A racing quadcopter needs an upper deck that closes its body and carries the battery. Measured from the craft's centre, x right and y forward, it rests on posts tapped M3 at (±20.3, ±20.3) and (±16, -64). The 183 g pack lies flat on it, along or across, under 20 mm straps, and presses with up to 18 N. An XT60 connector with a body of 15.7 x 8.3 mm comes up from below at (0, 36.5), held by M2 screws at x = ±10.5. An action camera plate needs M2 fixings at (±13.5, 47.5) and (±13.5, 30); the front pair also reaches threads in the camera cage below. The cage blocks the space ahead of y = 53.5, and an antenna stalk rises at x = 0 behind y = -66.9. A 12 W video transmitter lies underneath from y = -26 to -59 and needs air. Make 1,500 a year, cheaply, without carbon fibre.

The pack must lie flat, so no screw may stand up under it. The six M3 holes are countersunk to 5.8 mm, which leaves 0.7 mm of straight hole in a 2 mm sheet. The sheet is phenolic laminate, routed, about 120 mm long.

At the middle the plate is 46 mm wide, less two strap slots of 3.3 mm. With 18 N at the centre of the 40.6 mm span between posts, the stress is (18 x 40.6 / 4) / (39.4 x 2² / 6) = 7 MPa, so 2 mm is ample.

Four slots of 23.4 x 3.3 mm form two pairs, one for each way the pack can lie. The connector's opening has 0.25 mm of play all round. The rear action camera holes are 3.2 mm for press nuts, as their undersides cannot be reached once the plate is closed. A window of 13.6 x 7.3 mm, three short slots, a chevron and two long side openings let air through over the transmitter.

CAD program (FreeCAD, mm):

```python
"""Top plate."""

import math

import FreeCAD as App
import Part
from FreeCAD import Vector

PLATE_T = 2
QUARTERS = [(1, 1), (-1, 1), (-1, -1), (1, -1)]  # front right, front left, rear left, rear right
SIDES = (1, -1)
POST_XY = 20.3
TAIL_X = 16
TAIL_Y = -64
ARM_POSTS = [(sx * POST_XY, sy * POST_XY) for sx, sy in QUARTERS]
TAIL_POSTS = [(s * TAIL_X, TAIL_Y) for s in SIDES]
M3_CLEAR = 3.2
M2_CLEAR = 2.2
M16_CLEAR = 1.8
SINK_D = 5.8  # DIN 7991 M3 heads are 5.7 to 6 across
M2_NUT_HOLE = 3.2
MOUNT_X, MOUNT_YS = 13.5, (47.5, 30)  # action camera mount; the front pair holds the cage
TOP_EDGE = [(0, 49.9, 30), (11, 52, 3), (17.1, 52, 1), (18.4, 38.5, 50), (25.5, 20.6, 7), (23, 10, 25), (23, -10, 25),
            (25.6, -20.3, 9), (20, -38, 65), (20.2, -57, 30), (21.1, -70, 4.6), (8, -66.1, 20)]
STRAP_L, STRAP_W, STRAP_X, STRAP_Y = 23.4, 3.3, 15.2, 17.7
TAIL_SLOT = [(11, -26, 1.1), (17.6, -26, 1.1), (15, -38, 40), (14.3, -50.5, 1.6), (11, -50.5, 1.6)]
VENT_L, VENT_W, VENT_YS = 13.6, 1.6, (-51, -54, -57)
WINDOW_H, WINDOW_Y = 7.3, -42.2
CHEVRON = [(0, -25.3, 1.6), (6.6, -33.2, 0.8), (5.3, -34.3, 0.8), (0, -28, 0.6)]
CHEVRON_HOLE_Y = -32.3
XT_Y = 36.5
XT_L = 15.7
XT_W = 8.3
XT_SCREW_X = 10.5
XT_PLAY = 0.25


def corners(points):
    """A face from corners (x, y, radius)."""
    arcs = []
    for i, (x, y, r) in enumerate(points):
        corner = Vector(x, y, 0)
        before = points[i - 1]
        after = points[(i + 1) % len(points)]
        a = (Vector(before[0], before[1], 0) - corner).normalize()
        b = (Vector(after[0], after[1], 0) - corner).normalize()
        half_angle = a.getAngle(b) / 2
        setback = r / math.tan(half_angle)
        middle = corner + (a + b).normalize() * (r / math.sin(half_angle) - r)
        arcs.append((corner + a * setback, middle, corner + b * setback))
    edges = []
    for i, (start, middle, end) in enumerate(arcs):
        edges.append(Part.Arc(start, middle, end).toShape())
        edges.append(Part.LineSegment(end, arcs[(i + 1) % len(arcs)][0]).toShape())
    return Part.Face(Part.Wire(edges))


def mirrored(points):
    return [(-x, y, r) for x, y, r in reversed(points) if x]


def both_halves(half):
    return corners(half + mirrored(half))


def xt60_outline(grow=0.0):
    x, y = XT_L / 2 + grow, XT_W / 2 + grow
    return corners([(x, y, 0.6 + grow), (2.6 - x, y, 2), (-x, y - 2.6, 2), (-x, 2.6 - y, 2), (2.6 - x, -y, 2), (x, -y, 0.6 + grow)])


def slot(length, width):
    """A round-ended slot along x, centred on the origin."""
    r = width / 2
    x = length / 2 - r
    return Part.Face(Part.Wire([
        Part.LineSegment(Vector(-x, -r, 0), Vector(x, -r, 0)).toShape(),
        Part.Arc(Vector(x, -r, 0), Vector(x + r, 0, 0), Vector(x, r, 0)).toShape(),
        Part.LineSegment(Vector(x, r, 0), Vector(-x, r, 0)).toShape(),
        Part.Arc(Vector(-x, r, 0), Vector(-x - r, 0, 0), Vector(-x, -r, 0)).toShape(),
    ]))


def hole(x, y, diameter):
    return Part.makeCylinder(diameter / 2, PLATE_T + 2, Vector(x, y, -1))


openings = []
for s in SIDES:
    openings.append(slot(STRAP_L, STRAP_W).translated(Vector(0, s * STRAP_Y, 0)))
    upright = slot(STRAP_L, STRAP_W).rotated(Vector(0, 0, 0), Vector(0, 0, 1), 90)
    openings.append(upright.translated(Vector(s * STRAP_X, 0, 0)))
openings += [corners(TAIL_SLOT), corners(mirrored(TAIL_SLOT))]
openings.append(xt60_outline(XT_PLAY).translated(Vector(0, XT_Y, 0)))
openings.append(both_halves(CHEVRON))
openings.append(slot(VENT_L, WINDOW_H).translated(Vector(0, WINDOW_Y, 0)))
openings += [slot(VENT_L, VENT_W).translated(Vector(0, y, 0)) for y in VENT_YS]

plate = both_halves(TOP_EDGE).extrude(Vector(0, 0, PLATE_T))
plate = plate.cut([face.extrude(Vector(0, 0, PLATE_T)) for face in openings])

holes = []
sink_depth = (SINK_D - M3_CLEAR) / 2  # 90 degree countersink
for x, y in ARM_POSTS + TAIL_POSTS:
    sink = Part.makeCone(M3_CLEAR / 2, SINK_D / 2, sink_depth, Vector(x, y, PLATE_T - sink_depth))
    holes += [hole(x, y, M3_CLEAR), sink]
for s in SIDES:
    holes.append(hole(s * MOUNT_X, MOUNT_YS[0], M2_CLEAR))
    holes.append(hole(s * XT_SCREW_X, XT_Y, M2_CLEAR))
    holes.append(hole(s * MOUNT_X, MOUNT_YS[1], M2_NUT_HOLE))
holes.append(hole(0, CHEVRON_HOLE_Y, M16_CLEAR))
plate = plate.cut(holes)

result = plate
Part.show(result)
```
